This part closes the rear of a plug-in fan tray. It lets the air out, keeps a 5 mm probe out, carries the handle and stops the tray on the chassis. Datum: centre plane (x), fan outlet face (y, inward positive), bay floor (z).

The chassis rear face is at y -14.0, outside a bay 41.8 wide and 41.6 high. The tray's side walls have inner faces at x ±20.0, from y -12.7 to -1.2, with 2 mm rivets at y -8.7, z 5.2 and 36.2. The handle is held by 2.2 mm screws from behind at x ±11.8, z 17.3. Its latch arms, 3 high, pass at z 17.3 with their inner faces at x ±17.6, and must be stopped after 2.2 of inward travel. Two earthing fingers, 3.2 wide at x ±9.6, reach y -14.3 at z 40.9 to 41.4 and sink 0.3.

A push of 50 N on the handle ends in this part. Keep it as open as you can. We need 100,000 a year.

Openness and strength pull against each other here. The face is 0.8 mm DC01 steel from a progressive die, painted. Hexagons 4.2 mm across flats stop the probe, and webs of about 0.8 mm, one sheet thickness, leave whole cells 69% open. Round the handle screws the field is left solid.

Flanges fold back inside the side walls with 0.05 mm to spare and take the rivets. Top and bottom rims stiffen the face. The top rim is cut away from x 6 to 13.1 on each side for the earthing fingers.

A slot on each side, 4 mm high, lets the latch arm through, and its inner edge at x 15.4 is the arm's stop.

The stop tabs are 5.3 mm high and overlap the chassis by 1.4 mm. At 25 N each and a lever of 2.9 mm their roots see about 125 MPa. That is close to yield, so the cell at each tab's lower end is left out. But the next cell up, centred at z 28.8, still opens 0.85 mm behind the root, over 3.0 of the tab's 5.3 mm. The 2.3 mm of solid sheet left there, at a lever of 3.7 mm, can see up to about 380 MPa, well over yield. That cell must be filled on both sides before the die is made, and the push goes on test.

CAD program (CadQuery, mm):

```python
"""Grille."""

import math
import cadquery as cq

FAN = 40
T = 0.7
BEND_R = 0.7
BEND = BEND_R + T
HALF, TOP, AXIS_Z = FAN / 2 + T, FAN + 2 * T, FAN / 2 + T
WALL_FRONT = -12.7
WINDOW_Y, WINDOW_Z = (-11.5, -5.8), (15.3, 19.3)
CUTOUT_Z = (23.5, 30.6)
FIXING_Y = -8.7
RIVET_Z = (AXIS_Z - 15.5, AXIS_Z + 15.5)
RIVET_HOLE = 2.1
FACE_Y, GRILLE_T, GRILLE_R, GRILLE_HALF, RIM_END = -14.8, 0.8, 0.4, 19.95, WALL_FRONT - 0.1
FLANGE_END, FLANGE_Z = -2.6, (BEND + 0.2, TOP - T - BEND - 0.2)
GRILLE_BEND = GRILLE_R + GRILLE_T
HEX_AF, HEX_ROW, HEX_COLUMN, HEX_R = 4.2, 5, 4.4, 0.3
FIELD_X, FIELD_Z = 17.9, (2.8, 38.8)
STOP_X, STOP_Z, FINGER_GAP_X = 22.3, (24.4, 29.7), (6, 13.1)
HANDLE_Z = sum(WINDOW_Z) / 2
FOOT_X = 11.8
FOOT_HOLE = 2.4
ARM_STOP_X = 15.4


def block(xs, ys, zs):
    """A box between two values each of x, y and z."""
    return cq.Workplane("XY", origin=(xs[0], ys[0], zs[0])).box(
        xs[1] - xs[0], ys[1] - ys[0], zs[1] - zs[0], centered=False
    )


def across(y):
    """The x-z plane at y. It faces the handle."""
    return cq.Workplane("XZ", origin=(0, y, 0))


def vents():
    """The honeycomb, cut back at the rim and round the feet of the handle."""
    centres = [(i * HEX_COLUMN, FIELD_Z[1] - (j + i % 2 / 2) * HEX_ROW) for i in range(-4, 5) for j in range(8)]
    corner_r = HEX_AF / math.sqrt(3)
    hexagon = [(corner_r * math.cos(k * math.pi / 3), corner_r * math.sin(k * math.pi / 3)) for k in range(6)]
    field = (
        cq.Sketch()
        .push(centres)
        .polygon(hexagon + hexagon[:1])
        .reset()
        .push([(0, sum(FIELD_Z) / 2)])
        .rect(2 * FIELD_X, FIELD_Z[1] - FIELD_Z[0], mode="i")
        .reset()
    )
    for side in (-1, 1):
        pad = [(HALF, -6.3), (7, -6.3), (7, 5), (9.5, 6.5), (17.1, 6.5), (17.1, 9), (HALF, 9)]  # the cell at the stop tab's lower end is left out for strength
        corners = [(side * x, HANDLE_Z + z) for x, z in pad]
        field = field.polygon(corners + corners[:1], mode="s")
    face = across(FACE_Y)
    cells = [
        cell.fillet2D(HEX_R, cell.Vertices()).moved(face.plane.location)
        for cell in field
        if cell.Area() > 3
    ]
    return face.newObject(cells).extrude(-GRILLE_T)


flat_x = GRILLE_HALF - GRILLE_BEND
rim_x = (0, flat_x - GRILLE_T / 2)

# face, with a rim at top and bottom
grille = (
    block(rim_x, (FACE_Y, RIM_END), (0, TOP))
    .edges("|X and <Y")
    .fillet(GRILLE_BEND)
    .cut(
        block(rim_x, (FACE_Y + GRILLE_T, RIM_END), (GRILLE_T, TOP - GRILLE_T))
        .edges("|X and <Y")
        .fillet(GRILLE_R)
    )
)

# flange inside the side wall
flange = (
    block((FIELD_X, GRILLE_HALF), (FACE_Y, FLANGE_END), FLANGE_Z)
    .edges("|Z and <Y and >X")
    .fillet(GRILLE_BEND)
    .cut(
        block((FIELD_X, GRILLE_HALF - GRILLE_T), (FACE_Y + GRILLE_T, FLANGE_END), FLANGE_Z)
        .edges("|Z and <Y and >X")
        .fillet(GRILLE_R)
    )
)
rivet_holes = (
    cq.Workplane("YZ", origin=(flat_x, 0, 0))
    .pushPoints([(FIXING_Y, z) for z in RIVET_Z])
    .circle(RIVET_HOLE / 2)
    .extrude(GRILLE_BEND)
)
grille = (
    grille.union(flange)
    .cut(block((flat_x, GRILLE_HALF), (FACE_Y, FLANGE_END), CUTOUT_Z))
    .cut(block((flat_x, GRILLE_HALF), (FACE_Y, WINDOW_Y[1]), WINDOW_Z))
    .cut(rivet_holes)
)

# stop tab
stop_tab = block((flat_x, STOP_X), (FACE_Y, FACE_Y + GRILLE_T), STOP_Z).edges("|Y and >X").fillet(0.8)
foot_hole = across(FACE_Y).center(FOOT_X, HANDLE_Z).circle(FOOT_HOLE / 2).extrude(FACE_Y - RIM_END)
grille = (
    grille.union(stop_tab)
    .cut(block(FINGER_GAP_X, (FACE_Y, RIM_END), (TOP - GRILLE_BEND - GRILLE_T / 2, TOP)))
    .cut(block((ARM_STOP_X, HALF), (FACE_Y, RIM_END), WINDOW_Z))
    .cut(foot_hole)
    .mirror("YZ", union=True)
    .cut(vents())
)

result = grille
```
